A ball bearing, 62 mm outside and 16 mm wide, must keep its fit in a die-cast aluminium bracket that warms by about 60 K, and this piece forms its seat. Taking the bearing's front face as zero, the bearing reaches 16 mm back to a shoulder in the bracket. A retainer's nose, 61.96 mm across, comes in from the front and ends 0.2 mm before the bearing, and the retainer's O-ring lies against the seat's front end, 3.8 mm before the bearing. The bracket's hub is cast round the piece and is 74 mm outside. The bearing presses on it with 890 N across the shaft. Yearly need: 20,000.

Aluminium alone would open a 62 mm seat by about 62 × 10⁻⁵ × 60 = 0.04 mm, enough to let the outer ring creep. The seat is therefore a ring of C45, which grows nearly as the bearing does. The hub squeezes it less when warm, so by the stiffness of the two walls, with the ring taken at its thinnest, it still opens by about 0.04 × 4.5 × 71 / (4.5 × 71 + 1.5 × 210) = 0.020 mm, half of what aluminium alone would give. It is turned from tube, so little metal is cut away, and bored to size once it is in the bracket, true to the bracket's other turned faces. The model shows it as it goes into the die, with a bore of 61.4. That leaves 0.3 a side for the boring, where a ring already at 62.012 would leave nothing to true up.

Boring takes it to 62.012, a close sliding fit. At the upper limit of H6 it is 62.019, and warm it is 0.019 + 0.020 = 0.039 mm over the bearing's 62. That is inside the 0.046 of an H8 seat, which still serves for a light load that stands still on the outer ring, so the fit is kept. The outside is 66 over the crests of its knurl, which makes the bored wall 2, or 1.5 under the groove, and leaves 4 of aluminium in the hub. Bearing pressure is only 890 / (62 × 16) = 0.9 MPa, so the wall is there for stiffness in boring and casting.

With a plain outside, only the casting's shrinkage would hold the ring, a grip that loses 0.04 mm as the bracket warms. The outside therefore has a straight knurl of 1 mm pitch, 0.4 deep, which keeps the ring from turning, and a groove round its middle, 2 wide and 0.5 deep, which keeps it from sliding. The aluminium fills both, and the 0.02 a side that the grip loses doesn't free it.

It is 19.8 long: 16 for the bearing and 3.8 in front, where the retainer's nose is guided. Its two ends are alike, so it can go into the die either way round. The bracket's designer is asked to bore it to 62 H6, aiming at 62.012, and to give the mouth a 0.3 chamfer in the same chucking, to lead bearing and nose in.

The model, in build123d:

```python
"""Front sleeve, as it goes into the bracket's die. It is bored, and its mouth chamfered, in the bracket.

z = 0 is its front end, 3.8 before the bearing's front face, and Z points to the rear.
FRONT_BEARING_AT and RETAINER_SEAT are distances behind the bracket's mounting face.
"""

from build123d import *

CORD_SEAT = 1.2
FRONT_BEARING, FRONT_BEARING_AT = (30, 62, 16, 40), 6  # 6206, locates the rotor
RETAINER_SEAT = 1
FRONT_SLEEVE_FROM, FRONT_SEAT_TO = RETAINER_SEAT + CORD_SEAT, FRONT_BEARING_AT + FRONT_BEARING[2]
FRONT_SLEEVE_D = 66
RING_PLAY = 0.012
FRONT_SLEEVE = (FRONT_BEARING[1] + RING_PLAY, FRONT_SLEEVE_D, FRONT_SEAT_TO - FRONT_SLEEVE_FROM, FRONT_SLEEVE_FROM)
SLEEVE_STOCK = 0.3  # a side, for boring in the bracket
KNURL_COUNT, KNURL_DEPTH = 208, 0.4  # 1 mm pitch
GROOVE_W, GROOVE_DEPTH = 2, 0.5  # a little deeper than the knurl


def section(*points, plane=Plane.XZ):
    """A closed outline through (r, z); a third number rounds that corner."""
    with BuildSketch(plane) as sketch:
        Polygon(*[p[:2] for p in points], align=None)
        for p in points:
            if len(p) == 3:
                fillet(sketch.vertices().sort_by_distance(p[:2])[0], p[2])
    return sketch.sketch


def knurl(outside):
    """Outline of a straight knurl: each tooth has a narrow flat crest, then a groove of 90 degrees."""
    r, step = outside / 2, 360 / KNURL_COUNT
    tooth = [(r, 0), (r, 0.2 * step), (r - KNURL_DEPTH, 0.6 * step)]
    return section(*[tuple(Vector(u, 0).rotate(Axis.Z, k * step + turn))[:2] for k in range(KNURL_COUNT) for u, turn in tooth], plane=Plane.XY)


sizes = FRONT_SLEEVE

bore, outside, length, _ = sizes  # the bore is the finished one
floor, low, high = outside / 2 - GROOVE_DEPTH, (length - GROOVE_W) / 2, (length + GROOVE_W) / 2
with BuildPart() as sleeve:
    extrude(knurl(outside), length, dir=(0, 0, 1))
    revolve(section((floor, low), (outside, low), (outside, high), (floor, high)), Axis.Z, mode=Mode.SUBTRACT)
    Hole(bore / 2 - SLEEVE_STOCK)

result = sleeve.part
```
